Where a drone's leg meets its skid we need a joint made of two pieces, and I'd like both to be the same part. Design that part.

Leg: carbon tube, 30 mm outside. Skid: carbon tube, 22 mm outside, running through at right angles. Their axes cross, and that crossing is the datum. Both tubes may be drilled across for M3. The leg leans 20 degrees from upright, with the skid level. The ground is 17.5 mm below the skid's axis, and the joint must stay off it.

In a hard landing the skid pushes up with 300 N. If one end touches first, 150 N at 200 mm tries to turn the skid against the leg with 30 N m. Grit, wet grass, -20 to +50 °C. Two joints an aircraft make 400 pieces a year.

The 30 N m rules. The skid's sleeve is 116 mm long and the leg's seat 31.5 mm, and a 4 mm web fills the corners between them, in the plane in which the joint is turned. On the leg's seat the moment becomes a couple of about 1.4 kN over 21 mm.

Both halves can be one moulding in PA6-GF30, because the bolt holes lie alike fore and aft: turned half round about the leg, one half fits the other. The faces stand 0.6 mm apart, so four M3 bolts through the webs squeeze the tubes and not each other.

Three more bolts cross the tubes, two in the skid and one in the leg, and stop them sliding or turning. They seat on small bosses. A shoulder 14.5 mm above the skid's axis takes the leg's end load. Walls are 3 mm, so the sleeve ends 3.5 mm above the ground.

The model, in CadQuery:

```python
"""Tee half. The half on the +x side; the leg runs up z and the skid along y."""

import cadquery as cq

TUBE_D = 30  # arms and legs: standard 30 mm drone tube
SKID_D = 22
TEE_L, TEE_H, TEE_WALL, TEE_GAP, TEE_STOP = 116, 46, 3, 0.6, 14.5
TEE_BOLTS, SKID_BOLT_Y, LEG_BOLT_Z = [(22, 37), (-22, 37), (24, 20), (-24, 20)], 24, 38
CLEAR = {2: 2.4, 2.5: 2.9, 3: 3.4, 4: 4.5, 5: 5.5}
LEFT = (-1, 0, 0)


def turned(profile):
    """Revolves corners (radius, z) about Z."""
    return cq.Workplane("XZ").polyline(profile).close().revolve(360, (0, 0, 0), (0, 1, 0))


def both(half):
    return (-half, half)


TEE_WEB, SKID_SEAT, LEG_SEAT = 4, SKID_D / 2 + TEE_WALL + 0.5, TUBE_D / 2 + TEE_WALL + 1.5
CROSS_SEATS = [(SKID_SEAT, y, 0) for y in both(SKID_BOLT_Y)] + [(LEG_SEAT, 0, LEG_BOLT_Z)]  # of the bolts through the tubes


def tee_room():
    """The seats of both tubes, with a shoulder for the leg."""
    room = turned([(0, 0), (SKID_D / 2 - 1.5, 0), (TUBE_D / 2 - 2.5, TEE_STOP - 1), (TUBE_D / 2, TEE_STOP), (TUBE_D / 2, 2 * TEE_H), (0, 2 * TEE_H)])
    return room.union(cq.Workplane("XZ").circle(SKID_D / 2).extrude(TEE_L, both=True))


leg, skid = TUBE_D / 2 + TEE_WALL, SKID_D / 2 + TEE_WALL
parting = cq.Workplane("YZ", origin=(TEE_GAP / 2, 0, 0))

tee = turned([(0, 0), (skid - 1, 0), (leg, TEE_STOP - 2), (leg, TEE_H + 1), (0, TEE_H + 1)])
tee = tee.union(cq.Workplane("XZ").circle(skid).extrude(TEE_L / 2 + 1, both=True))
web = (
    parting.polyline([(TEE_L / 2 - 3, skid - 2), (27, TEE_H - 3), (-27, TEE_H - 3), (3 - TEE_L / 2, skid - 2)])
    .close()
    .extrude(TEE_WEB, taper=2)
)
tee = tee.union(web)
for seat in CROSS_SEATS:
    tee = tee.union(cq.Workplane(obj=cq.Solid.makeCone(4, 4.6, 6.5, cq.Vector(*seat), cq.Vector(*LEFT))))

# the draft on all ends
tee = tee.intersect(parting.rect(TEE_L, 2 * TEE_H).extrude(LEG_SEAT, taper=1.5))
tee = tee.cut(tee_room())
bolts = (
    cq.Workplane("YZ")
    .pushPoints(TEE_BOLTS + [(y, z) for _, y, z in CROSS_SEATS])
    .circle(CLEAR[3] / 2)
    .extrude(LEG_SEAT)
)

result = tee.cut(bolts)
```
